The drive wheel for a small robot's track takes up to 1.15 N m and should turn it into about 100 N of pull. Speed is low, about 32 rpm.

Set z = 0 at the face of the outer shaft bearing, whose inner ring is 6.9 mm across; only that ring may be touched. The shaft is 5 mm, with a 2 × 12 mm cross pin at z = 4. A gear hub closes the space at z = 15 and keeps the track from running off that way.

The links are rigid, with 10 mm between hinges, and occupy z = 2.7 to 14.7. Each has a flat back 2.5 mm inside its hinge line, with one tooth 4 mm wide, 2 mm deep, tapering from 4 mm to 1 mm along the track. The track is slid on from the gear's side. We use 100 a year.

1.15 N m at 100 N means a hinge circle of about 11.5 mm radius, and seven links of 10 mm give just that: 5 / sin(180°/7) = 11.5 mm. Since the links are rigid, the wheel is a seven-sided drum, one flat under each link's back.

Each flat has a notch, 4.7 mm wide at the mouth and 2.2 mm deep, tapered like the tooth so that it enters under load. The notches are open toward the gear, so the track slides on; their closed ends stop it on the bearing's side.

Torque comes in through the cross pin, which lies in a slot open at z = 0. Each half of the pin bears on about 7 mm² at 4.2 mm radius: 1150 / (2 × 4.2 × 7) = about 20 MPa on average, which sintered PA12 can take. The bore is reamed to 5.05 mm. A 6.5 mm boss at z = 0 bears on the bearing's inner ring and keeps 0.2 mm inside that ring's edge all round. At 7.3 mm it would stand 0.2 mm past the edge, where it may touch nothing, and could rub on the outer ring.

The model, in FreeCAD:

```python
"""Sprocket. A drum with one flat and one notch for each link. z = 0 bears on the outer bearing's inner ring; the slot at that end slides over the drive pin."""

import math
import FreeCAD as App
import Part
from FreeCAD import Vector

link_pitch = 10
link_width = 12
track_y = 35
knuckle_r = 2.5
link_gap = 0.3
tooth_root, tooth_tip, tooth_depth, tooth_width = 4, 1, 2, 4  # drive tooth on each link's back; its tip swings 0.7 clear of the notch's lip
sprocket_teeth = 7
frame_y1 = 26.3
bond = 0.2
drive_pin_d, drive_pin_length, drive_pin_y = 2, 12, 30.3  # through the shaft, in a slot of the sprocket
shaft_d = 5
bearing_inner_d = 6.9
press = 0.05
track_y0, track_y1 = track_y - link_width / 2, track_y + link_width / 2
rail_y1 = track_y1 + link_gap


def lead_in(piece, place, d, edge=0.3):
    """Chamfers the mouth of a bore that runs along the place's z axis, in the piece."""
    cone = Part.makeCone(d / 2 + edge, d / 2 - 0.7, edge + 0.7)
    cone.Placement = place
    return piece.cut(cone)


flat, length = link_pitch / 2 / math.tan(math.pi / sprocket_teeth) - knuckle_r - 0.05, rail_y1 - frame_y1

corner_r = flat / math.cos(math.pi / sprocket_teeth)
angles = [2 * math.pi * i / sprocket_teeth for i in range(sprocket_teeth)]
corners = [Vector(corner_r * math.cos(a), corner_r * math.sin(a), track_y0 - frame_y1) for a in angles]
sprocket = Part.Face(Part.makePolygon(corners + corners[:1])).extrude(Vector(0, 0, link_width))

mouth, floor, depth = tooth_root / 2 + 0.35, tooth_tip / 2 + 0.15, tooth_depth + 0.2
notch_z = track_y - tooth_width / 2 - 2 * link_gap - frame_y1
outline = [(0, -mouth), (1, -mouth), (1, mouth), (0, mouth), (-depth, floor), (-depth, -floor), (0, -mouth)]
profile = Part.makePolygon([Vector(flat + x, y, notch_z) for x, y in outline])
notch = Part.Face(profile).extrude(Vector(0, 0, link_width))
for i in range(sprocket_teeth):
    sprocket = sprocket.cut(notch.rotated(Vector(0, 0, 0), Vector(0, 0, 1), (i + 0.5) * 360 / sprocket_teeth))

boss = Part.makeCylinder(bearing_inner_d / 2 - 0.2, length)  # this boss touches only the bearing's inner ring
drum = Part.makeCylinder(5, length - 1, Vector(0, 0, 1))
sprocket = sprocket.multiFuse([boss, drum]).removeSplitter()

sprocket = sprocket.cut(Part.makeCylinder((shaft_d + press) / 2, length))
sprocket = lead_in(sprocket, App.Placement(), shaft_d + press, 0.2)

slot_length, slot_width = drive_pin_length + 0.6, drive_pin_d + bond
slot = Part.makeBox(slot_length, slot_width, drive_pin_y + slot_width / 2 - frame_y1, Vector(-slot_length / 2, -slot_width / 2, 0))
sprocket = sprocket.cut(slot).removeSplitter()

result = sprocket
Part.show(result)
```
